- Two battery leads enter a drone's body from below and are soldered to a circuit board. Someone will one day lift the battery with the plug still in; take 100 N downward. That pull must not reach the solder.
- Leads: silicone-covered, 6.5 mm across, vertical, 14 mm between centres.
- They come up through the middle of a 24 mm hole in a 2 mm aluminium plate. Datum: the hole's centre, with the leads at y = −7 and +7.
- One 2.9 mm tapping screw from below, at y = −18, is available for fixing.
- The leads are threaded up from below before their ends are soldered, and must slide out again for repair.
- 100 a year.

The clamp sits on top of the plate and bridges the hole, so a downward pull presses it onto the metal and the tapping screw only keeps it from wandering. It is 38 mm long, 10 wide and 9 high, and rests on the plate at both ends.

Both leads pass through 6.5 mm holes joined by a 1.6 mm slit. The slit is open at one end and stops at y = −13, so the two jaws can close on the leads and ease off again for repair. One M3 screw midway between the leads closes both jaws, with 2 mm of nylon between its hole and each lead. The grip at 100 N is to be checked on a sample.

PA12 is tough enough for jaws that flex. At a hundred a year, powder printing avoids a mould, and the slit costs nothing extra.

The part in build123d (millimetres):

```python
"""Lead clamp. It grips both battery leads above their hole, so that a pull doesn't reach the board."""

from build123d import *

CLEAR = {3: 3.4, 4: 4.5, 5: 5.5}  # clearance holes, ISO 273 medium
PILOT_D = 2.3  # for 2.9 tapping screws
BATTERY_WIRE_D, BATTERY_WIRE_Y, LEAD_CLAMP_H, LEAD_CLAMP_ENDS, LEAD_CLAMP_SCREW_Y = 6.5, 7, 9, (-22, 16), -18  # 8 AWG silicone wire
PINCH_SLIT = 1.6
PINCH_FACE = 5

start, end = LEAD_CLAMP_ENDS
with BuildPart() as clamp:
    with BuildSketch():
        with Locations((0, (start + end) / 2)):
            RectangleRounded(2 * PINCH_FACE, end - start, 2)
        with Locations((0, end)):
            Rectangle(PINCH_SLIT, end + 2 * BATTERY_WIRE_Y - 1, align=(Align.CENTER, Align.MAX), mode=Mode.SUBTRACT)
        with GridLocations(0, 2 * BATTERY_WIRE_Y, 1, 2):
            Circle(BATTERY_WIRE_D / 2, mode=Mode.SUBTRACT)
        with Locations((0, LEAD_CLAMP_SCREW_Y)):
            Circle(PILOT_D / 2, mode=Mode.SUBTRACT)
    extrude(amount=LEAD_CLAMP_H)
    with Locations(Plane.YZ), Locations((0, LEAD_CLAMP_H / 2)):
        Hole(CLEAR[3] / 2)

result = clamp.part
```
